- Carries one motor of a multi-rotor drone out from the hub. Distances are from the hub centre, along the arm.
- Hub: two flat plates, 15 mm apart, grip the arm. M3 bolts pass through vertically at 35 and 65 mm.
- Motor: 30 mm base on top, axis at 340 mm. Two M3 screws from below, 19 mm apart along the arm; the shaft's end needs an 8 mm opening.
- Three 2.7 mm motor leads run to the hub, protected from wind and propeller. They rise from the top at 80 mm. Grommets fit 10 mm holes.
- Load: 15.5 N upward thrust and 0.35 N m of motor torque.
- Outdoors on snow, -15 to 40 °C.
- 50 a year, five to an aircraft.

The leads want a hollow arm, and the hub and motor want flats, so I saw it from 15 mm square 6061 tube with a 1 mm wall, drill it and anodise it. It runs from 26 to 357 mm, just past the motor base, and weighs about 50 g.

Thrust bends the tip up 15.5 x 275³/(3 x 69,000 x 1,839) = 0.85 mm. The worst section is the 10 mm lead hole at 80 mm, with 29 MPa.

The bolts would crush a thin tube. The top wall therefore has 6.1 mm holes that let in 6 mm sleeves, which stand on the bottom wall round each bolt.

The motor screws sit inside against the top wall, so the bottom wall has 6.5 mm holes for their heads and the driver. The leads enter through a side hole at 297 mm, 43 mm inboard of the motor.

The part in build123d (millimetres):

```python
"""Arm."""

from build123d import *

M3_CLEAR = 3.2
MOTOR_R = 340  # hub centre to rotor axis
ARM, ARM_WALL = 15, 1
ARM_ROOT, ARM_TIP = 26, 357
ARM_BOLTS = [35, 65]  # the hub's M3 bolts, put in from below
SLEEVE_HOLE = 6.1
GROMMET_HOLE = 10
LEAD_ENTRY_R = 297  # grommet where the motor leads enter the arm
LEAD_DROP_R = 80  # grommet where they rise through the top wall
SHAFT_OPENING, DRIVER_OPENING = 8, 6.5
MOTOR_FEET = (19, 25)  # M3 mounting cross of a 28 mm stator
ROD_R = 161
antenna = False

with BuildPart() as arm:
    with BuildSketch(Plane.YZ.offset(ARM_ROOT)):
        Rectangle(ARM, ARM)
        Rectangle(ARM - 2 * ARM_WALL, ARM - 2 * ARM_WALL, mode=Mode.SUBTRACT)
    extrude(amount=ARM_TIP - ARM_ROOT)
    with Locations(*[(r, 0) for r in ARM_BOLTS]):
        Hole(M3_CLEAR / 2)
    feet = [(MOTOR_R + s * MOTOR_FEET[0] / 2, 0) for s in (-1, 1)]
    with BuildSketch():  # top wall: motor seat, the way up for its leads, and the way in for the sleeves
        with Locations(*[(r, 0) for r in ARM_BOLTS]):
            Circle(SLEEVE_HOLE / 2)
        with Locations(*feet):
            Circle(M3_CLEAR / 2)
        with Locations((MOTOR_R, 0)):
            Circle(SHAFT_OPENING / 2)
        with Locations((LEAD_DROP_R, 0)):
            Circle(GROMMET_HOLE / 2)
    extrude(amount=ARM, mode=Mode.SUBTRACT)
    with BuildSketch():  # bottom wall: the motor screws go in through it
        with Locations(*feet):
            Circle(DRIVER_OPENING / 2)
    extrude(amount=-ARM, mode=Mode.SUBTRACT)
    with BuildSketch(Plane.XZ):  # side wall: the motor leads enter
        with Locations((LEAD_ENTRY_R, 0)):
            Circle(GROMMET_HOLE / 2)
    extrude(amount=-ARM, mode=Mode.SUBTRACT)
    if antenna:
        with Locations((ROD_R, 0)):
            Hole(DRIVER_OPENING / 2)

result = arm.part
```
